Each leg of a measuring machine's stand is a 100 mm square steel tube with 5 mm walls that ends 70 mm above the floor, and this part closes that end and passes the load to a levelling foot on the tube's axis. The foot's M20 spindle rises from 32 mm above the floor and is locked from below by a nut 18 mm high, while cover sheets hang outside the leg from 8 mm above the tube's end. Machine and workpiece weigh 2300 kg, and on an uneven floor one diagonal pair of feet may carry nearly all of it, so allow 12 kN a foot; 1200 are needed a year.

A flat plate does this job, so it is laser cut from S235, which welds to the leg without trouble. It measures 120 × 120 mm, leaving a 10 mm ledge round the tube for a fillet weld that stays under the cover sheets.

Thickness follows from bending. If only two opposite tube walls carried the plate, 12,000 N over a 95 mm span would give 285 N m. Across the 100 mm left beside the hole, 15 mm of plate has a modulus of 3750 mm³, so the stress is 76 MPa, a third of yield.

The M20 thread is cut straight into the plate and gets six turns. Plate and locknut take 33 of the 38 mm between tube and foot, which leaves 5 mm for levelling downwards. The corners are rounded to 10 mm, and the thread is masked when the stand is coated.

CAD program (CadQuery, mm):

```python
"""Stand sole. z = 0 is its upper face, at the tube's end, 70 mm above the floor."""

import cadquery as cq

SOLE = 120
SOLE_T = 15

result = (
    cq.Workplane("XY")
    .workplane(offset=-SOLE_T)
    .box(SOLE, SOLE, SOLE_T, centered=(True, True, False))
    .edges("|Z")
    .fillet(10)
    .faces(">Z")
    .workplane(origin=(0, 0, 0))
    .hole(20)
)
```
